Close the rear end of a servo motor's housing and carry the rotor's fixed bearing there, along with the encoder and its cover. From the middle of the housing's rear face, forward positive: the housing has a 165 H7 bore and M8 threads at (±78, ±50); the bearing is 80 x 21, with its front face at +21.5, and is pressed home by a flat ring with four 5.5 holes on a 94 circle, the first at 30° from horizontal (angles run anticlockwise, seen from the front). The encoder's feet lie at -18, with M2.5 screws at (±39, ±10.5). Its cover lies at -10, centres on 102 and has four M5 screws on a 124 circle, the first at 75°. The winding begins at +50. The bearing brings 630 N radially and 1,240 N rearward; coolant must stay out. 3,000 are needed a year.

The bearing, housing and encoder cover must share one axis, so a single piece carries all three seats, turned after casting. I choose gravity die-cast A356: the hub is 11.5 mm thick round the bearing, and such sections fill more soundly by gravity than under pressure.

The plate is 10 mm thick. A spigot 11 mm long enters the housing with a groove for a 3 mm O-ring, and a pilot 8 mm long at the back has a groove for a 2 mm one. The bearing rests on a shoulder round a 70 mm throat, which takes the rearward thrust. The hub ends at +21.25, so the bearing stands 0.25 mm proud and the clamp ring bears on it first.

Eight 5 mm ribs tie hub to rim. Between them the web is only 8 mm thick, so bosses give the cover's blind M5 holes their 12 mm depth. Two more bosses inside the pilot carry the encoder's feet.

The part in CadQuery (millimetres):

```python
"""Rear shield. Origin: the middle of the face that lies on the housing."""

from math import cos, hypot, radians, sin, sqrt, tan
import cadquery as cq

FRAME = 192
FLANGE_T = 17.5
CAST_STOCK, CAST_DRAFT = 1.5, 2  # on the gravity die castings
DIE_DRAFT = 1
LEAD_IN = 1  # at bores, spigots and seats
PILOT_PLAY = 0.1  # off the diameters of the spigot and the encoder cover's pilot
HOUSING_L = 419
HOUSING_REAR_Z = -FLANGE_T - HOUSING_L
END_BORE = 165
REAR_SCREW = (78, 50)
M5_TAP = (5, 4.2, 9.5, 12)
SMALL_TAP = (2.5, 2.05, 7, 8.5)
CLEARANCE = {2.5: 2.9, 5: 5.5, 8: 9}
DRILL_POINT = 140
REAR_BEARING, REAR_BEARING_Z = (35, 80, 21, 13.5), -436  # 6307, fixed
CLAMP_SCREW_CIRCLE = 94
CLAMP_NIP = 0.25
SHIELD_SPIGOT_L, SHIELD_SPIGOT_BORE = 11, 150
SHIELD_RING = (160, 3)
COVER_RING = (98, 2)
RIBS, RIB_T = 8, 5
REAR_T, REAR_D, REAR_EARS, REAR_LUG_R = 10, 176, (128, 148), 7.5
REAR_HUB_D, REAR_THROAT_D = 103, 70
REAR_HUB_H = REAR_BEARING_Z + REAR_BEARING[2] - CLAMP_NIP - HOUSING_REAR_Z
PILOT_D, PILOT_BORE, PILOT_L = 102, 88, 8  # carries the encoder cover
COVER_SCREW_CIRCLE = 124
SIGNAL_TURN = 30
LEAF_W = 28
PLATE_SCREW = (39, 10.5)


def outline(points):
    """A polygon; a third number rounds that corner."""
    corners = [p[:2] for p in points]
    shape = cq.Sketch().polygon([*corners, corners[0]])
    for p in points:
        if len(p) > 2:
            shape = shape.reset().vertices(cq.selectors.NearestToPointSelector(p[:2])).fillet(p[2])
    return shape.reset()


def half_section(points):
    """Half the section of a round piece, as (radius, z)."""
    return cq.Workplane("XZ").placeSketch(outline(points))


def four(x, y):
    return [(x, y), (-x, y), (-x, -y), (x, -y)]


def polar(radius, angle):
    return radius * cos(radians(angle)), radius * sin(radians(angle))


def lean(depth, angle):
    return depth * tan(radians(angle))


def tapped_hole(thread, drill, thread_depth, drill_depth):
    """What drill and tap take away, down from z = 0."""
    point = drill / 2 / tan(radians(DRILL_POINT / 2))
    return half_section([
        (0, 0), (thread / 2, 0), (thread / 2, -thread_depth), (drill / 2, -thread_depth),
        (drill / 2, -drill_depth), (0, -drill_depth - point)]).revolve()


def ring_groove(seat_d, cord, middle):
    """Groove that squeezes an O-ring by a fifth: radius of its floor, and its two flanks."""
    half_width = round(0.7 * cord, 1)
    return seat_d / 2 - round(0.78 * cord, 1), middle - half_width, middle + half_width


def shield_rib(inner, outer, floor, inner_top, outer_top):
    """A drafted rib along X between a hub and a rim."""
    sections = []
    for x, top in ((inner, inner_top), (outer, outer_top)):
        root = RIB_T / 2 + lean(abs(top - floor), CAST_DRAFT)
        section = outline([(-root, floor), (root, floor), (RIB_T / 2, top, 2), (-RIB_T / 2, top, 2)])
        sections.append(section.moved(cq.Location((0, 0, x))))
    return cq.Workplane("YZ").placeSketch(*sections).loft(ruled=True)


def plate_outline(z):
    """The round plate with its ears and screw lugs, blended where they leave the disc."""
    disc, blend, ear_r = REAR_D / 2, 3, 6
    ear_x, ear_y = REAR_EARS[0] / 2, REAR_EARS[1] / 2
    screw_x, screw_y = REAR_SCREW
    reach = hypot(screw_x, screw_y)

    def on_lug(along, across):
        return (along * screw_x - across * screw_y) / reach, (along * screw_y + across * screw_x) / reach

    def on_disc(x, y):
        return x * disc / (disc + blend), y * disc / (disc + blend)

    # middles of the blends
    lug_across = REAR_LUG_R + blend
    lug_along = sqrt((disc + blend) ** 2 - lug_across**2)
    side_y = sqrt((disc + blend) ** 2 - (ear_x + blend) ** 2)
    top_x = sqrt((disc + blend) ** 2 - (ear_y + blend) ** 2)

    quarter = [
        on_disc(*on_lug(lug_along, -lug_across)), on_lug(lug_along, -REAR_LUG_R), on_lug(reach, -REAR_LUG_R),
        on_lug(reach, REAR_LUG_R), on_lug(lug_along, REAR_LUG_R), on_disc(*on_lug(lug_along, lug_across)),
        on_disc(ear_x + blend, side_y), (ear_x, side_y), (ear_x, ear_y - ear_r),
        (ear_x - ear_r, ear_y), (top_x, ear_y), on_disc(top_x, ear_y + blend)]
    points = [
        *quarter,
        *[(-x, y) for x, y in reversed(quarter)],
        *[(-x, -y) for x, y in quarter],
        *[(x, -y) for x, y in reversed(quarter)]]

    straight = (1, 3, 7, 9)  # sides of each quarter; the others are arcs
    path = cq.Workplane("XY", origin=(0, 0, z)).moveTo(*points[1])
    for k in range(1, len(points) + 1):
        target = points[(k + 1) % len(points)]
        if k % len(quarter) in straight:
            path = path.lineTo(*target)
        else:
            path = path.tangentArcPoint(target, relative=False)
    return path.close()


REAR_GROOVE = ring_groove(END_BORE, SHIELD_RING[1], SHIELD_SPIGOT_L / 2)
COVER_GROOVE = ring_groove(PILOT_D, COVER_RING[1], -REAR_T - PILOT_L / 2)
COVER_SCREWS = [polar(COVER_SCREW_CIRCLE / 2, SIGNAL_TURN + 45 + 90 * k) for k in range(4)]
PLATE_SCREWS = four(*PLATE_SCREW)
CLAMP_SCREWS = [polar(CLAMP_SCREW_CIRCLE / 2, SIGNAL_TURN + 90 * k) for k in range(4)]


def rear_shield_casting():
    s, d = CAST_STOCK, CAST_DRAFT
    rim, rim_in, hub, seat = END_BORE / 2 + s, SHIELD_SPIGOT_BORE / 2, REAR_HUB_D / 2, REAR_BEARING[1] / 2 - s
    rim_end, hub_end, back, pilot_end = SHIELD_SPIGOT_L + s, REAR_HUB_H + s, -REAR_T - s, -REAR_T - PILOT_L - s
    throat, pilot, web = REAR_THROAT_D / 2 - s, PILOT_D / 2 + s, -2

    casting = (
        plate_outline(s)
        .extrude(back - s, taper=DIE_DRAFT)
        .cut(cq.Workplane("XY").circle(rim - 3).extrude(FRAME, both=True))
    )
    body = half_section([
        (throat - lean(REAR_T, d), 2), (throat, -REAR_T), (PILOT_BORE / 2 - 1, -REAR_T, 2), (PILOT_BORE / 2, pilot_end), (pilot, pilot_end),
        (pilot + lean(PILOT_L, d), back), (rim + lean(SHIELD_SPIGOT_L, d), back), (rim + lean(SHIELD_SPIGOT_L, d), s), (rim, rim_end), (rim_in, rim_end),
        (rim_in - lean(rim_end - web, d), web, 3), (hub + lean(hub_end - web, d), web, 3), (hub, hub_end), (seat, hub_end),
        (seat - lean(hub_end, d), 2, 1.5)]).revolve()
    casting = casting.union(body.rotate((0, 0, 0), (0, 0, 1), SIGNAL_TURN))

    rib = shield_rib(hub - 2, rim_in + 2, web - 1, REAR_HUB_H - 4, rim_end - 5)
    for k in range(RIBS):
        casting = casting.union(rib.rotate((0, 0, 0), (0, 0, 1), SIGNAL_TURN + 360 / RIBS * k))

    # bosses under the cover's screws
    casting = casting.union(
        cq.Workplane("XY", origin=(0, 0, web - 1)).pushPoints(COVER_SCREWS).circle(7).extrude(10, taper=5)
    )
    # bosses for the encoder's feet
    feet = (
        cq.Sketch()
        .rarray(2 * (PLATE_SCREW[0] + 2.5), 1, 2, 1)
        .rect(13, LEAF_W + 2)
        .reset()
        .vertices()
        .fillet(3)
        .reset()
    )
    return casting.union(
        cq.Workplane("XY", origin=(0, 0, 1 - REAR_T)).placeSketch(feet).extrude(pilot_end + REAR_T - 1, taper=3)
    )


c, far = LEAD_IN, FRAME
pilot, seat, small = (END_BORE - PILOT_PLAY) / 2, REAR_BEARING[1] / 2, (PILOT_D - PILOT_PLAY) / 2
bearing = REAR_BEARING_Z - HOUSING_REAR_Z
end = -REAR_T - PILOT_L
shield = rear_shield_casting()

# face and spigot toward the housing
floor, low, high = REAR_GROOVE
shield = shield.cut(half_section([
    (far, 0), (pilot, 0), (pilot, low), (floor, low), (floor, high), (pilot, high), (pilot, SHIELD_SPIGOT_L - c), (pilot - c, SHIELD_SPIGOT_L),
    (SHIELD_SPIGOT_BORE / 2 - 1, SHIELD_SPIGOT_L), (SHIELD_SPIGOT_BORE / 2 - 1, SHIELD_SPIGOT_L + 2), (far, SHIELD_SPIGOT_L + 2)]).revolve())

# back face and pilot of the encoder cover
floor, low, high = COVER_GROOVE
shield = shield.cut(half_section([
    (far, -REAR_T), (small, -REAR_T), (small, high), (floor, high), (floor, low), (small, low), (small, end + c), (small - c, end),
    (0, end), (0, end - 5), (far, end - 5)]).revolve())

# bearing seat
shield = shield.cut(half_section([
    (0, end), (REAR_THROAT_D / 2, end), (REAR_THROAT_D / 2, bearing), (seat, bearing),
    (seat, REAR_HUB_H - c), (seat + c, REAR_HUB_H), (REAR_HUB_D / 2 + 2, REAR_HUB_H), (REAR_HUB_D / 2 + 2, REAR_HUB_H + 5), (0, REAR_HUB_H + 5)]).revolve())

shield = shield.cut(
    cq.Workplane("XY").pushPoints(four(*REAR_SCREW)).circle(CLEARANCE[8] / 2).extrude(FRAME, both=True)
)

m5_hole = tapped_hole(*M5_TAP)
m5_hole_up = m5_hole.rotate((0, 0, 0), (1, 0, 0), 180)
small_hole_up = tapped_hole(*SMALL_TAP).rotate((0, 0, 0), (1, 0, 0), 180)
for x, y in COVER_SCREWS:
    shield = shield.cut(m5_hole_up.translate((x, y, -REAR_T)))
for x, y in PLATE_SCREWS:
    shield = shield.cut(small_hole_up.translate((x, y, end)))
for x, y in CLAMP_SCREWS:
    shield = shield.cut(m5_hole.translate((x, y, REAR_HUB_H)))

result = shield
```
